- Carries one end of the upright pivot of a swivelling pulley head. Two are used, 63.5 mm apart.
- Datum: the pivot's axis. y points away from the user, x away from the carriage.
- Carriage: a steel tube with a 3 mm wall. Its side is at x = −37.6 mm, with a flat 31.8 mm wide centred at y = +8.
- Pivot pin: 9.98 mm, 80.2 mm long over both lugs, with washers clamped on its ends that must not squeeze the lugs.
- The head turns between the lugs. Its 80 mm pulleys are centred 60 mm from the pivot and overlap the lugs in height. It swings from 50° toward the carriage, measured from straight ahead, to well past 90° away from it.
- Worst load: 700 N along the pivot, all on one lug, and a 42 N·m tilting moment shared by the pair.
- 1,600 a year, indoors.

Seen from above, the pulleys sweep past the lug's arm when the head turns toward the carriage. So the arm leaves the tube's side toward the back and slants forward by 19° to the pivot, which keeps it out of their way. Its end has an 11 mm radius, 9 mm short of the pulleys' rims.

A triangle in front of the arm widens the foot to the tube's full flat, for a longer weld.

The 700 N thrust bends the lug flat-wise. With plate of 7.94 mm that gives about 80 MPa near the foot, and the tilting moment adds some 20. S355 takes this easily. Two such plates over the 63.5 mm gap make 79.4 mm, so the pin's washers keep 0.8 mm of play.

The hole is 10.3 mm, so that the pin still enters after welding. The lug is laser-cut, tumbled, welded and powder-coated with the carriage.

The part in FreeCAD (millimetres):

```python
"""Lug. Slants forward, clear of the head's pulleys; its foot spans the sleeve's side from corner to corner."""

import FreeCAD as App
import Part
from FreeCAD import Vector

THICK = 7.94
PIN_HOLE = 10.3
SLEEVE = 50.8
SLEEVE_R = 9.5
SLEEVE_FLAT = SLEEVE - 2 * SLEEVE_R
PIVOT_X = 63
PIVOT_AHEAD = 8
LUG_R = 11
LUG_SLANT = 19

root = SLEEVE / 2 - PIVOT_X

nose = Part.Arc(Vector(-LUG_R, 0, 0), Vector(0, -LUG_R, 0), Vector(LUG_R, 0, 0)).toShape()
sides = Part.makePolygon([
    Vector(LUG_R, 0, 0),
    Vector(LUG_R, PIVOT_X, 0),
    Vector(-LUG_R, PIVOT_X, 0),
    Vector(-LUG_R, 0, 0),
])
tab = Part.Face(Part.Wire([nose] + sides.Edges)).extrude(Vector(0, 0, THICK))
tab = tab.cut(Part.makeCylinder(PIN_HOLE / 2, THICK))
tab.rotate(Vector(0, 0, 0), Vector(0, 0, 1), 90 - LUG_SLANT)

beyond_root = Part.makeBox(
    PIVOT_X, 2 * PIVOT_X, 4 * THICK, Vector(root - PIVOT_X, -PIVOT_X, -2 * THICK)
)

foot = Part.Face(Part.makePolygon([
    Vector(root, PIVOT_AHEAD - SLEEVE_FLAT / 2, 0),
    Vector(root + 0.75 * SLEEVE_FLAT, PIVOT_AHEAD, 0),
    Vector(root, PIVOT_AHEAD + SLEEVE_FLAT / 2, 0),
    Vector(root, PIVOT_AHEAD - SLEEVE_FLAT / 2, 0),
])).extrude(Vector(0, 0, THICK))

result = tab.cut(beyond_root).fuse(foot).removeSplitter()
Part.show(result)
```
